- Job: the seat and lock of the crew hatch, on top of a steel submersible's tower. Datum: hatch axis, sealing face z = 0, x forward.
- Below: the tower's rim, a circle of radius 276 at z = -35.
- Above: a flat lid ring, 570 outside and 480 inside. The seal is an O-ring 528 x 6.
- Lock: a spider with three arms, 44 wide and 245 long, turns 60° and then pulls up at z = -35, at 0°, 120° and 240°, with 8 kN in all.
- Hinge: two lugs, 15 thick, outer faces at y = ±241.5, stand against x = 300.
- Two spring legs of 12 mm wire reach aft to x = 273 at y = ±214, z = -17.7, each with about 0.9 kN.
- Sea pressure on the lid: 570 kN.
- People climb through: at least 430 clear.
- Salt water; one a year.

The ring has to weld to a steel tower and stay flat under the lid, so it is S355, flame cut from plate. The face and the groove are milled after welding, which would pull them out of true.

It is 570 across and 35 thick. The 510 bore clears the spider by 10 all round. Three dogs stand into it to radius 225, which gives 20 of overlap on the arms and leaves 450 clear for people. Each dog is 90 wide for a 44 arm. Between dogs, the arms pass freely.

The groove is 8 wide and 4.7 deep, so the 6 mm cord is squeezed by 1.3, or 22%. The face left beside it is 37,400 mm²: 570 kN gives 15 MPa.

A square nose runs forward to x = 300, as wide as the lugs' outer faces. Two 13 mm holes, 30 deep, take the spring legs at half thickness.

CAD program (CadQuery, mm):

```python
"""Hatch ring. Three dogs stand into its bore; its nose carries the hinge lugs."""

import math
import cadquery as cq

PORT, STARBOARD = 1, -1
SIDES = {PORT: "Port", STARBOARD: "Starboard"}


def tan(degrees):
    return math.tan(math.radians(degrees))


WELD_GAP = 0.1
TOWER_X = -50
TOWER_R = 320
TOWER_TOP = 2200
TOWER_KNUCKLE, SHOULDER_BORE, SHOULDER_WALL = 100, 552, 15
KNUCKLE_R = TOWER_R - SHOULDER_WALL - TOWER_KNUCKLE
HATCH_R = 285
HATCH_BORE = 510
HATCH_RING_T = 35
HATCH_RING_Z = TOWER_TOP + 2 * WELD_GAP + math.sqrt((TOWER_KNUCKLE + SHOULDER_WALL) ** 2 - (SHOULDER_BORE / 2 - KNUCKLE_R) ** 2)
HATCH_GROOVE = (264, 272, 4.7)
LID_Z = HATCH_RING_Z + HATCH_RING_T
DOG_R = 225
HINGE_Z = 2250
HINGE_HALF = 242
HINGE_NOSE = 250
SPRING_TIP = (-126, 58)
SPRING_LEG_Y = 214
SPRING_HOLE = (13, 30)


def drill(diameter, point, depth):
    """A drill with a conical tip that enters at the point, toward -X."""
    radius = diameter / 2
    return (
        cq.Workplane("XY", origin=point)
        .polyline([(0, 0), (0, radius), (-depth, radius), (-depth - radius / tan(59), 0)])
        .close()
        .revolve(360, (0, 0), (1, 0))
    )


SPRING_SEATS = [(HINGE_NOSE - TOWER_X, side * SPRING_LEG_Y, HINGE_Z + SPRING_TIP[1] - LID_Z) for side in SIDES]

inner, outer, depth = HATCH_GROOVE

nose = (
    cq.Workplane("XY")
    .polyline([
        (0, 0.5 - HINGE_HALF),
        (HINGE_NOSE - TOWER_X, 0.5 - HINGE_HALF),
        (HINGE_NOSE - TOWER_X, HINGE_HALF - 0.5),
        (0, HINGE_HALF - 0.5),
    ])
    .close()
    .extrude(-HATCH_RING_T)
)
bore = cq.Workplane("XY").circle(HATCH_BORE / 2).extrude(-HATCH_RING_T)
dogs = cq.Workplane("XY").polarArray(DOG_R + 20, 0, 360, 3).rect(40, 90).extrude(-HATCH_RING_T)
groove = cq.Workplane("XY").circle(outer).circle(inner).extrude(-depth)

result = (
    cq.Workplane("XY")
    .circle(HATCH_R)
    .extrude(-HATCH_RING_T)
    .union(nose)
    .cut(bore)
    .union(dogs)
    .cut(groove)
)
for seat in SPRING_SEATS:
    result = result.cut(drill(SPRING_HOLE[0], seat, SPRING_HOLE[1]))
```
